This is the front of a clock frame whose works must stay in view. Positions are (x, height) in mm from the middle of its foot line.

- Pillar spigots, 6.96 mm across and 4.5 mm long, clamped by screws: (±47, 18.5), (±16.7, 237.2)
- Turning arbors, 7.45 mm: (0, 43.7), (0, 115.2); 2.95 mm: (0, 164.98)
- Pressed bushes, 3 mm across and 3 mm long, flush inside, with oil room outside: (0, 191.64), (0, 215.75), (0, 239.58)
- Pressed stud, 3.03 mm: (9.35, 191.37)
- Dial feet, 2.95 mm: (12, 129.98), (-12, 199.98)
- M3 screw: (-1.4, 74.5)
- Tenon, 6.88 x 5.88 mm, turned 19° anticlockwise: (-14.8, 92.8); it takes 120 N sideways

It stands on a base 132 mm wide, indoors, and weighs at most 0.6 kg. Fifty a year.

Gear centres decide how this plate is made: all the bores are drilled and reamed in one set-up on the mill, in free-cutting brass C360. The outline is milled, and the plate is polished and lacquered.

It is 5 mm thick. That is 0.5 mm more than the pillar spigots, so the screws clamp the plate and not the spigot. It also leaves a 2 mm well for oil in front of each 3 mm bush, with a countersunk mouth.

The outline follows the holes. It is 120 mm wide at the feet for the lower pillars, narrows to 31 mm at the neck, above the dial's feet, and opens to a 64 mm fan for the upper pillars. An arch between the feet saves more metal. The plate weighs about 0.5 kg; a full rectangle would weigh 1.3 kg. The tenon's mortise has 1.6 mm corners for the cutter and keeps about 4.5 mm of metal to the plate's edge.

The model, in OpenSCAD:

```openscad
// Front plate.

$fn = 96;

LIGHT = 0.02;
eps = 0.01;

function polar(r, angle, centre = [0, 0]) = centre + r * [cos(angle), sin(angle)];

function mirrored(half) =
    concat(half, [for (i = [len(half) - 1 : -1 : 0]) if (half[i].x != 0) [-half[i].x, half[i].y, half[i].z]]);

T = 5;
TOE = 60;
TOE_H = 20;
TOE_BEVEL = 2.4;
PLATE_EDGE = 0.4;
PLATE_TOP = 255;
// x, y, radius: rounded inside corners
PLATE = [[0, 29, 0], [27.5, 38, 1.6], [41, 0, 0], [TOE, 0, 0], [TOE, TOE_H, 0], [57.5, 20.5, 1.6],
         [26, 88.5, 0], [23.5, 89, 1.6], [15.5, 223, 1.6], [32, 236, 0]];
LOWER_X = 47;
LOWER_H = 18.5;
UPPER_X = 16.7;
UPPER_H = 237.2;
LOWER = [[-LOWER_X, LOWER_H], [LOWER_X, LOWER_H]];
UPPER = [[-UPPER_X, UPPER_H], [UPPER_X, UPPER_H]];
SPIGOT = 7;
TENON = [7, 6, 1.6];

// Pitch radius. The module m is the normal one, and a positive helix is right-handed.
function gear_r(m, teeth, helix = 0) = m * teeth / 2 / cos(helix);

GREAT_R = gear_r(0.8, 86, 45);
CENTRE_PINION_R = gear_r(0.8, 2, -45);  // two leaves, cut like a thread
CENTRE_R = gear_r(0.5, 72, -43);
THIRD_PINION_R = gear_r(0.5, 6, 43);
THIRD_R = gear_r(0.5, 72, 36);
ESCAPE_PINION_R = gear_r(0.5, 6, -36);
ESCAPE_TEETH = 30;
ESCAPE_R = 15;
ESCAPE_PITCH = 360 / ESCAPE_TEETH;
SPAN = 8.5 * ESCAPE_PITCH;
PALLET_R = ESCAPE_R * tan(SPAN / 2);
BARREL_H = 43.7;
FUSEE_H = 115.2;
CENTRE_H = FUSEE_H + GREAT_R + CENTRE_PINION_R;
THIRD_H = CENTRE_H + CENTRE_R + THIRD_PINION_R;
ESCAPE_H = THIRD_H + THIRD_R + ESCAPE_PINION_R;
PALLET_H = ESCAPE_H + norm([ESCAPE_R, PALLET_R]);
BUSH = 3;
CENTRE_PIVOT = 3;
OIL_SINKS = [[THIRD_H, 3.6], [ESCAPE_H, 5.2], [PALLET_H, 3.6]];
FRONT_PIVOT = 7.5;
BUSH_HOLE = BUSH - LIGHT;
MOTION_R = gear_r(0.7, 40);
STUD_ANGLE = 70.5;
STUD = polar(2 * MOTION_R, STUD_ANGLE, [0, CENTRE_H]);
STUD_SEAT = 3;
DIAL_FEET = [[12, -35], [-12, 35]];
DIAL_SPIGOT = 3;
SETUP_PIVOT = [-1.4, 74.5];
STOP = [-14.8, 92.8];
STOP_ANGLE = 19;

// Unit normal of the edge from a to b, pointing into the plate
function inward(a, b) = let (n = [a.y - b.y, b.x - a.x]) n / norm(n);

// Points of corner b, between a and c, with the outline moved inwards by inset
function corner(a, b, c, inset) =
    let (
        n1 = inward(a, b),
        n2 = inward(b, c),
        mitre = (n1 + n2) / (1 + n1 * n2),
        p = [b.x, b.y],
        r = b.z,
        start = atan2(n1.y, n1.x),
        turn = atan2(cross(n1, n2), n1 * n2),
        steps = ceil($fn * abs(turn) / 360)
    )
    r == 0
        ? [p + inset * mitre]
        : [for (i = [0 : steps]) polar(r + inset, start + turn * i / steps, p - r * mitre)];

function outline(corners, inset = 0) =
    let (n = len(corners))
    [for (i = [0 : n - 1]) each corner(corners[(i + n - 1) % n], corners[i], corners[(i + 1) % n], inset)];

// Arched top, between the last corner of PLATE and its mirror image
function top_arc(steps = 64) =
    let (
        end = PLATE[len(PLATE) - 1],
        rise = PLATE_TOP - end.y,
        r = (end.x * end.x + rise * rise) / (2 * rise),
        centre = [0, PLATE_TOP - r],
        start = atan2(end.y - centre.y, end.x)
    )
    [for (i = [1 : steps - 1])
        let (p = polar(r, start + (180 - 2 * start) * i / steps, centre)) [p.x, p.y, 0]];

module plate_blank() {
    both = mirrored(PLATE);
    corners = concat(
        PLATE,
        top_arc(),
        [for (i = [len(PLATE) : len(both) - 1]) both[i]]
    );
    edge = outline(corners);
    face = outline(corners, PLATE_EDGE);
    n = len(edge);

    polyhedron(
        points = concat(
            [for (p = edge) [p.x, p.y, 0]],
            [for (p = edge) [p.x, p.y, T - PLATE_EDGE]],
            [for (p = face) [p.x, p.y, T]]
        ),
        faces = concat(
            [[for (i = [0 : n - 1]) i]],
            [[for (i = [n - 1 : -1 : 0]) 2 * n + i]],
            [for (k = [0, n], i = [0 : n - 1])
                let (j = (i + 1) % n)
                each [[k + i, k + n + i, k + n + j], [k + i, k + n + j, k + j]]]
        ),
        convexity = 10
    );
}

module toe_bevel() {
    translate([0, TOE_H + 1, 0])
        rotate([90, 0, 0])
            linear_extrude(TOE_H + 2)
                polygon([
                    [TOE - TOE_BEVEL - 1, T + 1],
                    [TOE + 1, T - TOE_BEVEL - 1],
                    [TOE + 1, T + 1]
                ]);
}

module mortise() {
    translate([STOP.x, STOP.y, -eps])
        rotate(STOP_ANGLE)
            linear_extrude(T + 2 * eps)
                offset(r = TENON[2])
                    offset(delta = -TENON[2])
                        square([TENON[0], TENON[1]], center = true);
}

SHARED_HOLES = [[SPIGOT, UPPER], [BUSH_HOLE, [for (s = OIL_SINKS) [0, s[0]]]]];
FRONT_REAMED = concat(SHARED_HOLES, [
    [SPIGOT, LOWER],
    [FRONT_PIVOT, [[0, BARREL_H], [0, FUSEE_H]]],
    [CENTRE_PIVOT, [[0, CENTRE_H]]],
    [STUD_SEAT, [STUD]],
    [DIAL_SPIGOT, [for (p = DIAL_FEET) [p.x, CENTRE_H + p.y]]]
]);
FRONT_TAPPED = [[3, [SETUP_PIVOT]]];
holes = concat(FRONT_REAMED, FRONT_TAPPED);

difference() {
    plate_blank();

    for (side = [0, 1])
        mirror([side, 0, 0])
            toe_bevel();

    for (hole = holes, p = hole[1])
        translate([p.x, p.y, -eps])
            cylinder(d = hole[0], h = T + 2 * eps);

    mortise();

    for (s = OIL_SINKS)
        translate([0, s[0], T - s[1] / 2])
            cylinder(r1 = 0, r2 = s[1] / 2 + eps, h = s[1] / 2 + eps);
}
```
